- Ties the motor deck of a roll former to its left bed beam, past a motor that lies in the way.
- Datum: x from the machine's middle, left negative; z from the floor; y from this part's middle plane, which stands across the machine.
- Deck: top at z = 75, from x = -330 to 200.
- Beam: an I-section with its web's inner face at x = -201, its flanges' inner faces at z = 502 and 698, and their edges at x = -150.
- Motor: a cylinder of 230 mm diameter along y, centred at x = -218, z = 319. It can be lowered by 40 mm and must come out toward -x.
- Free length along y: 24 mm toward the motor's fins, 41 mm toward its base plate.
- Load: the drive chain lifts the deck with 12.1 kN at x = -372. Running forward, the tight run is about 100 mm away, so assume that this part takes all of it.
- Yearly need: 40.

A straight tie from deck to beam would cut through the motor. The plate therefore goes round it as a C that is open to the left, so the motor can still be drawn out that way.

A foot 75 mm high runs along the deck from its outer edge. With the motor fully lowered, 14 mm remain above it. A column 160 mm wide rises at x = -90, 13 mm beside the motor, then leans over into the beam. There it is welded to web and both flanges, so the pull enters the whole section and does not bend one flange.

The lean is the weakest place, about 126 mm across. With the whole pull, 12.1 kN x 335 mm on 126 x 16 mm gives 96 MPa of bending, under half the yield strength of S235. The two inner corners beside the motor have a radius of 64 mm, because the bending turns the corner there.

It is a single flat piece cut by laser, with no joints of its own.

The model, in FreeCAD:

```python
"""Deck bulkhead. Ahead of the motor plate it reaches round the motor, from the deck's edge into the left beam."""

import FreeCAD as App
import Part
from FreeCAD import Vector

BED_W = 520
BED_TOP = 710
BEAM_H, BEAM_W, BEAM_WEB, BEAM_FLANGE = 220, 110, 8, 12
BED_UNDER = BED_TOP - BEAM_H
BEAM_X = (BED_W - BEAM_W) / 2
BED_GAP = BED_W - 2 * BEAM_W
RAIL_H = 55
DECK_X = (-330, 200)
DECK_T = 20
DECK_TOP = RAIL_H + DECK_T
STRUT_T = 16
BULKHEAD_X = (-90, 70)
BULKHEAD_Z = (150, 400)


def prism(points, thickness):
    """A closed outline in XZ, extruded evenly about y = 0; a third number rounds that corner."""
    corners = [Vector(p[0], -thickness / 2, p[1]) for p in points]
    face = Part.Face(Part.makePolygon(corners + corners[:1]))
    solid = face.extrude(Vector(0, thickness, 0))
    for u, v, radius in (p for p in points if len(p) == 3):
        middle = Vector(u, 0, v)
        edges = [e for e in solid.Edges if e.CenterOfMass.distanceToPoint(middle) < 0.01]
        solid = solid.makeFillet(radius, edges)
    return solid


(near, far), (arm, shoulder), corner = BULKHEAD_X, BULKHEAD_Z, 4 * STRUT_T
web, flange, low, high = BEAM_WEB / 2 - BEAM_X, -BED_GAP / 2, BED_UNDER + BEAM_FLANGE, BED_TOP - BEAM_FLANGE
bulkhead = prism([(DECK_X[0], DECK_TOP), (far, DECK_TOP), (far, shoulder, corner), (near, high, corner), (web, high, STRUT_T), (web, low, STRUT_T), (flange + STRUT_T, low),
                  (near, low - corner, corner), (near, arm, corner), (DECK_X[0], arm, STRUT_T)], STRUT_T)

result = bulkhead
Part.show(result)
```
